We need the lid that closes a sealed battery can; 2,000,000 a year. Datum: the lid's centre, y along the cell.

- Can: aluminium 3003-H14, 71.3 x 173.6 mm outside, corner radius 3.2, wall 0.8. The joint must stay tight for ten years.
- Two 16 mm posts at y = ±61.5, each in a seal sleeve 18.1 mm across. Each carries 1,000 N up or down, up to 15 mm off-axis.
- Round each post, a collar above has four pegs, 4.08 mm across and 0.6 long, at ±10.8 mm in x and y. They resist 6 Nm. Below, an insulator has matching 4.6 mm pockets, 0.8 deep, and a 9.6 mm through hole at y = 30.
- Burst vent at the centre, from below: an oval 31 x 20 x 0.3 mm with a 2.5 mm rim for its joint.
- Filling at y = 30: a 3.9 mm rubber plug under a tapered cap, 9 mm across at the top, 8 at the bottom, 1.6 deep, flush.

The posts' load sets the thickness. A central load gives about 120 MPa at the hole's edge with 3.5 mm of 3003-H14, which yields at about 145. At 3 mm it would be 163. Off-axis load adds more, to be tested.

At this volume I blank, coin and pierce. Coining gives a step 1 mm deep that enters the can with 0.08 mm a side; a 0.4 mm chamfer leads it in. The step backs a laser weld made from the side, and 2.5 mm of lid stands above the rim.

The peg seats are pushed through by 0.7 mm: sunk above for the collar, proud below as 4 mm keys for the insulator. One stroke makes both. The fill seat is pushed down likewise, which leaves 2.6 mm of metal under the cap for the plug to grip in a 3.2 mm hole. The vent lies flush in a 0.3 mm pocket round a 26 x 15 mm opening.

CAD program (FreeCAD, mm):

```python
"""Lid."""

import FreeCAD as App
import Part
from FreeCAD import Vector

WIDTH = 71.7
LENGTH = 174.2
POST_PITCH = 123
POST_Y = POST_PITCH / 2
FILM = 0.1
WALL = 0.8
CORNER_R = 3.2
CAN_W, CAN_L = WIDTH - 4 * FILM, LENGTH - 6 * FILM
LID_T = 3.5  # 120 MPa at the hole's edge with 1000 N on a post
STEP_H, STEP_LEAD = 1, 0.4
FIT = 0.08  # a side, where one pressed piece locates another
POST_HOLE = 18.2
PEG_D = 4
PEG_H = 0.7
PEG_AT = 10.8
VENT_L, VENT_W = 31, 20
VENT_T, VENT_LAND = 0.3, 2.5
FILL_Y, FILL_D, SEAT_FLOOR, SEAT_D, SEAT_DEPTH = 30, 3.2, 8, 9, 1.6
POSTS = [(0, POST_Y), (0, -POST_Y)]
PEGS = [(side * PEG_AT, y + end * PEG_AT) for _, y in POSTS for side in (1, -1) for end in (1, -1)]


def rounded_plate(inset, z, height):
    """The can's outline, drawn in by inset, as a plate from z up."""
    w, l = CAN_W - 2 * inset, CAN_L - 2 * inset
    box = Part.makeBox(w, l, height, Vector(-w / 2, -l / 2, z))
    corners = [e for e in box.Edges if e.BoundBox.ZLength > height / 2]
    return box.makeFillet(CORNER_R - inset, corners)


def slot(length, width, z, height):
    """A round-ended slot along x, from z up."""
    r = width / 2
    x = length / 2 - r
    wire = Part.Wire([
        Part.LineSegment(Vector(-x, -r, z), Vector(x, -r, z)).toShape(),
        Part.Arc(Vector(x, -r, z), Vector(x + r, 0, z), Vector(x, r, z)).toShape(),
        Part.LineSegment(Vector(x, r, z), Vector(-x, r, z)).toShape(),
        Part.Arc(Vector(-x, r, z), Vector(-x - r, 0, z), Vector(-x, -r, z)).toShape(),
    ])
    return Part.Face(wire).extrude(Vector(0, 0, height))


def coined_lid():
    """The lid before it is pierced."""
    step = rounded_plate(WALL + FIT, 0, STEP_H)
    step = step.makeChamfer(STEP_LEAD, [e for e in step.Edges if e.BoundBox.ZMax < STEP_H / 2])
    lid = step.fuse(rounded_plate(0, STEP_H, LID_T - STEP_H))
    # The vent lies flush in a pocket
    lid = lid.cut(slot(VENT_L + 2 * FIT, VENT_W + 2 * FIT, 0, VENT_T))
    # Keys and fill seat are pushed through: proud below, sunk above
    proud = [Part.makeCylinder(PEG_D / 2, PEG_H, Vector(x, y, -PEG_H)) for x, y in PEGS]
    proud.append(Part.makeCylinder(SEAT_D / 2, PEG_H, Vector(0, FILL_Y, -PEG_H)))
    sunk = [Part.makeCylinder(PEG_D / 2, PEG_H, Vector(x, y, LID_T - PEG_H)) for x, y in PEGS]
    sunk.append(Part.makeCone(SEAT_FLOOR / 2, SEAT_D / 2, SEAT_DEPTH, Vector(0, FILL_Y, LID_T - SEAT_DEPTH)))
    return lid.multiFuse(proud).removeSplitter().cut(sunk)


holes = [slot(VENT_L - 2 * VENT_LAND, VENT_W - 2 * VENT_LAND, -LID_T, 2 * LID_T)]
for x, y in POSTS:
    holes.append(Part.makeCylinder(POST_HOLE / 2, 2 * LID_T, Vector(x, y, -LID_T)))
holes.append(Part.makeCylinder(FILL_D / 2, 2 * LID_T, Vector(0, FILL_Y, -LID_T)))

result = coined_lid().cut(holes).removeSplitter()
Part.show(result)
```
